Design the front half of a toy cat's right ear, in pink, with a hollowed front like a real ear.

Datum: the head's neck axis, x up, y to the ear's side, z forward, in mm. The rear half of the ear meets it on z 0. The ear may take x 58 to 125 and y 15 to 60.

It stands against the front of the head, whose half widths and depths are 54 and 44 at x 60, 48.5 and 37.5 at x 72, 40 and 29.5 at x 83, and 28 and 20 at x 92. A tongue on the head, from z 0 back to −2.5, reaches into the ear and has a 4.95 mm hole at (94, 48.8). One 2.2 x 6.5 screw comes through the rear half from behind, its head seated at z −4.1.

Children will lift the whole cat, 780 g, by one ear. 100,000 a year.

Lifting the cat by one ear puts 0.78 kg x 9.81 = 7.7 N on a single fixing, so the screw shouldn't carry it sideways. A 4.8 mm boss passes right through the tongue's 4.95 mm hole and takes the load in shear. The screw only clamps the two halves, and reaches 4.9 mm into the boss.

The piece is moulded in pink ABS with 1.6 mm walls, and pulled forward from the flat seam at z 0. The hollow in the front has a floor at z 3.2 and sides that open outward, so it leaves the mould freely. The inside follows that floor at the same 1.6 mm, which avoids a thick spot there. The boss as drawn still has one: its screw hole stops at z 3.1, and the 6.6 mm wide plastic ahead of it is solid for about 3.5 mm up to the front face, which will sink where it shows. Before the mould is made, the hole must be deepened to z 5, which leaves 1.6 mm in front of it. The boss's wall round the hole stays about 2.5 mm thick, so the first mouldings must be looked at for sink there.

The edge toward the head is cut to the head's own surface with a gap of 0.12 mm. It looks closed, and the ear still seats on the tongue and not on the skin.

CAD program (build123d, mm):

```python
"""Right ear front."""

import math
from bisect import bisect
from collections import namedtuple
from functools import cache
from itertools import accumulate
from build123d import *

THIN = 1.6
DRAFT, TAPER = 0.75, 0.6  # of walls; of bores and seats
Screw = namedtuple("Screw", "d length head high pilot clear boss well")
SMALL = Screw(2.2, 6.5, 4.2, 1.83, 1.75, 2.5, 4.8, 4.7)


def even_sided(*rows):
    return tuple((x, -half, half, top, n) for x, half, top, n in rows)


HEAD = ((5, 30, 29, 30, 2), (8, 36.5, 34.5, 36.5, 2.1), (14, 44, 40.5, 42, 2.1), (24, 51.5, 47, 47.5, 2.1), (36, 55.5, 51, 49.5, 2.2), (48, 56, 52, 48, 2.3),
        (60, 54, 50.5, 44, 2.35), (72, 48.5, 46, 37.5, 2.3), (83, 40, 38, 29.5, 2.2), (92, 28, 27.5, 20, 2.1), (97.5, 14, 14, 10, 2), (99.3, 0, 0, 0, 2))
FACE = even_sided(*((x, half, deep, n) for x, half, _, deep, n in HEAD))
SKULL = even_sided(*((x, half, deep, 2) for x, half, deep, _, _ in HEAD))
EAR = ((60, 48, 52.5, 4, 4), (68, 40, 54, 6, 7), (80, 28, 55.5, 7.5, 9.5), (92, 17.5, 56.5, 7.5, 10.5), (102, 19.5, 55.5, 7, 9.5), (112, 29.5, 53, 5.5, 7),
       (118.5, 37.5, 49, 3.5, 4), (121, 43.5, 43.5, 0, 0))
EAR_FRONT = tuple((x, y0, y1, deep, 2.8) for x, y0, y1, deep, _ in EAR)
SCOOP, SCOOP_Z = ((70, 40), (98, 44.8, 20), (108.5, 40, 4), (98.5, 30, 20), (82, 21.5)), 3.2
EAR_SCREW, TONGUE = (94, 48.8), 2.5


def cos(a):
    return math.cos(math.radians(a))


def tan(a):
    return math.tan(math.radians(a))


def arch(x, y0, y1, n, foot, top, slope):
    """Half a section across X: it stands on z = foot from y0 to y1 and reaches top. n: 2 an ellipse, 3 full. slope is its draft."""
    y, half, high = (y0 + y1) / 2, (y1 - y0) / 2, top - foot
    lean, turns = min(slope * abs(high), 0.6 * half), [k * math.pi / 200 for k in range(201)]
    rise = [abs(math.sin(t)) ** (2 / n) if 0 < k < 200 else 0 for k, t in enumerate(turns)]
    fine = [Vector(x, y + (half - lean * r) * math.copysign(abs(math.cos(t)) ** (2 / n), math.cos(t)), foot + high * r) for t, r in zip(turns, rise)]
    run = [0, *accumulate((b - a).length for a, b in zip(fine, fine[1:]))]
    spots = [(bisect(run, s := run[-1] * k / 12) - 1, s) for k in range(1, 12)]
    points = [fine[0], *(fine[i] + (fine[i + 1] - fine[i]) * ((s - run[i]) / (run[i + 1] - run[i])) for i, s in spots), fine[-1]]
    ways = [Vector(0, -lean, way * high).normalized() * (run[-1] / 12) for way in (1, -1)]
    return Wire([Edge.make_spline(points, ways, parameters=list(range(13)), scale=False), Edge.make_line(points[-1], points[0])])


def stride(a, b):
    return math.hypot(b[0] - a[0], max(abs(v - u) for u, v in zip(a[1:4], b[1:4])))


def between(rows, column, s):
    """The row at which column has the value s."""
    i = min(max(bisect(column, s), 1), len(rows) - 1)
    return [u + (v - u) * (s - column[i - 1]) / (column[i] - column[i - 1]) for u, v in zip(rows[i - 1], rows[i])]


@cache
def flowing(rows, wall=0.0):
    """Many rows (x, y0, y1, height, n) on smooth curves through the given ones, or wall inside them. A row without height is a round end."""
    if wall:
        outer, inner = flowing(rows), []
        xs, most, least = [r[0] for r in outer], *((max, min) if wall > 0 else (min, max))
        first, last = rows[0][0] + wall * (not rows[0][3]), rows[-1][0] - wall * (not rows[-1][3])
        for k in range(301):
            x = first + (last - first) * (1 - cos(0.6 * k)) / 2
            lo, hi = max(x - abs(wall), xs[0]), min(x + abs(wall), xs[-1])
            near = [between(outer, xs, lo + (hi - lo) * (1 - cos(4.5 * j)) / 2) for j in range(41)]
            ball = [(r, math.copysign(math.sqrt(max(wall ** 2 - (r[0] - x) ** 2, 0)), wall)) for r in near]
            inner.append([x, most(r[1] + b for r, b in ball), least(r[2] - b for r, b in ball), least(r[3] - b for r, b in ball), near[20][4]])
        return inner
    steps = [stride(a, b) for a, b in zip(rows, rows[1:])]
    rates = [[(v - u) / h for u, v in zip(a, b)] for a, b, h in zip(rows, rows[1:], steps)]
    ends = [rate if row[3] else [0, *(1.1 * r for r in rate[1:])] for row, rate in ((rows[0], rates[0]), (rows[-1], rates[-1]))]
    slopes = [ends[0], *([(p * k + q * h) / (h + k) for p, q in zip(a, b)] for a, b, h, k in zip(rates, rates[1:], steps, steps[1:])), ends[1]]
    return [[(1 + 2 * t) * (1 - t) ** 2 * a + t * (1 - t) ** 2 * h * p + t * t * (3 - 2 * t) * b + t * t * (t - 1) * h * q
             for a, b, p, q in zip(rows[k], rows[k + 1], slopes[k], slopes[k + 1])]
            for k, h in enumerate(steps) for t in (i / 30 for i in range(30))] + [list(rows[-1])]


def seam_z(seam, x):
    """The seam's height at x. The ear's seam is flat, so here it is always 0."""
    return -seam[0] * min(max((seam[2] - x) / (seam[2] - seam[1]), 0), 1) if seam else 0


@cache
def hull(rows, wall=0.0, side=1, seam=None):
    """A smooth half body along X on one side of the seam, which it passes a little. With wall: what lies so far inside it (outside, if negative)."""
    fine = [r for r in flowing(rows, wall) if r[3] > 1.5 and r[2] - r[1] > 3]
    run = [0, *accumulate(stride(a, b) for a, b in zip(fine, fine[1:]))]
    count = min(max(round(run[-1] / 7), 14), 30)
    cuts = [between(fine, run, run[-1] * k / (count - 1)) for k in range(count)]
    near = [(cuts[max(k - 1, 0)], cuts[min(k + 1, count - 1)]) for k in range(count)]
    steep = [min(math.hypot(1, max(abs(b[1] - a[1]), abs(b[2] - a[2])) / (b[0] - a[0])), 4) for a, b in near]
    return Solid.make_loft([arch(x, y0, y1, n, seam_z(seam, x) - side * (0.7 + 0.15 * wall), seam_z(seam, x) + side * high, tan(1.5) * s)
                            for (x, y0, y1, high, n), s in zip(cuts, steep)])


def outline(points, grow=0.0, z=0.0):
    """A closed wire through corners (x, y) or (x, y, radius), grown all round."""
    corners = [(Vector(p[0], p[1], z), p[2] if len(p) > 2 else 0) for p in points]
    if sum(a.cross(b).Z for (a, _), (b, _) in zip(corners, corners[1:] + corners[:1])) < 0:
        corners.reverse()
    runs = []
    for (a, before), (b, r), (c, after) in zip(corners[-1:] + corners[:-1], corners, corners[1:] + corners[:1]):
        u, v = (b - a).normalized(), (c - b).normalized()
        m, n, turn = Vector(u.Y, -u.X), Vector(v.Y, -v.X), math.atan2(u.cross(v).Z, u.dot(v))
        reach = min(r * abs(math.tan(turn / 2)), (b - a).length * (0.48 if before else 0.9), (c - b).length * (0.48 if after else 0.9))
        r = reach / math.tan(turn / 2) if reach else 0
        runs.append((b - u * reach + m * grow, b - u * reach - m * r + (m + n).normalized() * (r + grow),
                     b + v * reach + n * grow) if reach else (b + (m + n) * (grow / (1 + m.dot(n))),))
    edges = []
    for this, following in zip(runs, runs[1:] + runs[:1]):
        if len(this) > 1:
            edges.append(Edge.make_three_point_arc(*this))
        edges.append(Edge.make_line(this[-1], following[0]))
    return Wire(edges)


def prism(points, z0, z1, draft=0.0, grow=0.0):
    """The outline at z0, carried to z1; it widens on the way by draft, or narrows if that is negative."""
    if not draft:
        return Solid.extrude(Face(outline(points, grow, z0)), (0, 0, z1 - z0))
    return Solid.make_loft([outline(points, grow, z0), outline(points, grow + abs(z1 - z0) * tan(draft), z1)], ruled=True)


def turned(profile, at=(0, 0)):
    """A solid of revolution from corners (r, z) or (r, z, radius)."""
    return Pos(*at) * Solid.revolve(Face(Plane.XZ * outline(profile)), 360, Axis.Z)


def cone(at, z0, z1, d, draft=DRAFT):
    """d across at z0, and wider by draft toward z1."""
    return turned(((0, z0), (d / 2, z0), (d / 2 + abs(z1 - z0) * tan(draft), z1), (0, z1)), at)


def pilot(at, z0, z1, screw):
    """The hole in which a screw cuts its thread, with a lead-in."""
    r, way = screw.pilot / 2, math.copysign(1, z1 - z0)
    return turned(((0, z0), (r + 0.3, z0), (r, z0 + 0.3 * way), (r - abs(z1 - z0) * tan(TAPER), z1), (0, z1)), at)


def past_seam(side, seam=None):
    """All that lies on that side of the seam."""
    line = ((-200, -seam[0]), (seam[1], -seam[0]), (seam[2], 0), (200, 0)) if seam else ((-200, 0), (200, 0))
    return Plane.XZ * prism((*line, (200, side * 150), (-200, side * 150)), -150, 150)


CUT = Mode.SUBTRACT


def head_under_ear(side, gap=0.12):
    return hull(FACE if side > 0 else SKULL, -gap, side)


@cache
def make_ear_front_right():
    floor = Solid.make_loft([outline(SCOOP, 0, SCOOP_Z), outline(SCOOP, 4, SCOOP_Z + 5)], ruled=True)
    with BuildPart() as room:
        add(hull(EAR_FRONT, THIN))
        add([Solid.make_loft([outline(SCOOP, 0.8, SCOOP_Z - THIN), outline(SCOOP, 6, SCOOP_Z + 4.9)], ruled=True), cone(EAR_SCREW, 0, 8, 6.6)], mode=CUT)
    with BuildPart() as ear:
        add(hull(EAR_FRONT))
        add([floor, past_seam(-1)], mode=CUT)
        add(room.part, mode=CUT)
        add(head_under_ear(1), mode=CUT)
        add(cone(EAR_SCREW, -TONGUE, 0, SMALL.boss))
        add(pilot(EAR_SCREW, -TONGUE, 3.1, SMALL), mode=CUT)
    return ear.part


result = make_ear_front_right()
```
